Design the piece that joins a thin drive tube to a universal joint, in a shaft that runs at up to 1,000 rpm.
- Joint: a bought one, 22 outside. Its bore is 10 in diameter and runs from 12 to 24 mm from the joint's centre, with a 3 mm cross hole at 18.
- Tube: carbon, 22 outside and 20 inside, starting 28 mm from the joint's centre.
- Torque: 1.8 N m, either way.
- The shaft leans and plunges inside a larger tube, so nothing may stand out beyond 22 mm in diameter.
- Tube and joint must run true to each other, since the shaft works not far below its whirling speed.
- Dry surroundings, 5 to 40 °C. We need 60 a year.

Running true decides the process: stub, collar and plug are all turned on one axis, from 7075 for low mass.

The stub is 9.98 in diameter and 12 long, a close slide in the joint's bore. A 3 mm spring pin through both carries the torque, with 1.8 N m / 10 mm = 180 N on each side.

The plug is 19.8 in diameter, which leaves 0.1 mm all round for adhesive. At 30 mm long it has 1,870 mm² of bond and sees about 0.1 MPa. The strength would allow a shorter one, but the length limits how far the tube can lean in its glue gap. That is still 0.2 mm in 30, or 0.7 mm in every 100 mm of tube, and the tube can also sit 0.1 mm off centre. So the plug alone doesn't make it run true: a jig must hold stub and tube on one axis until the adhesive has cured.

Between them a collar, 22 in diameter and 4 thick, gives joint and tube a face each to stop against, and stays level with both.

CAD program (FreeCAD, mm):

```python
"""Quill end."""

import FreeCAD as App
import Part
from FreeCAD import Vector

LEAD_IN = 0.5
BOND = 0.2  # glue gap on the diameter
CROSS_D, CROSS_HALF, CROSS_SEAT, CROSS_PIN_AT, CROSS_PIN, STUB = 22, 24, 12, 18, 3, 10  # DIN 808, 10 x 22 x 48
QUILL_D, QUILL_WALL, QUILL_FROM, QUILL_PLUG = 22, 1, 28, 30  # the tube: stiff against whirl, with room inside for the free end of a splined shaft that plunges into it from the far end


def half_section(*corners):
    """(radius, z) round a turned section, from corners (diameter, z) or (diameter, z, chamfer)."""
    spots, points = [Vector(c[0] / 2, 0, c[1]) for c in corners], []
    for k, (corner, spot) in enumerate(zip(corners, spots)):
        beside = (spots[k - 1], spots[(k + 1) % len(spots)]) if len(corner) > 2 else ()
        points += [spot + (other - spot).normalize() * corner[2] for other in beside] or [spot]
    return points


QUILL_PLUG_D, STUB_D = QUILL_D - 2 * QUILL_WALL - BOND, STUB - 0.02
QUILL_END = half_section((0, CROSS_SEAT), (STUB_D, CROSS_SEAT, LEAD_IN), (STUB_D, CROSS_HALF), (QUILL_D, CROSS_HALF), (QUILL_D, QUILL_FROM), (QUILL_PLUG_D, QUILL_FROM), (QUILL_PLUG_D, QUILL_FROM + QUILL_PLUG, LEAD_IN), (0, QUILL_FROM + QUILL_PLUG))


def cross_hole(z):
    length = CROSS_D + 2
    return Part.makeCylinder(CROSS_PIN / 2, length, Vector(0, -length / 2, z), Vector(0, 1, 0))


profile = Part.Face(Part.makePolygon(QUILL_END + [QUILL_END[0]]))
end = profile.revolve(Vector(0, 0, 0), Vector(0, 0, 1), 360)
end = end.cut(cross_hole(CROSS_PIN_AT))

result = end
Part.show(result)
```
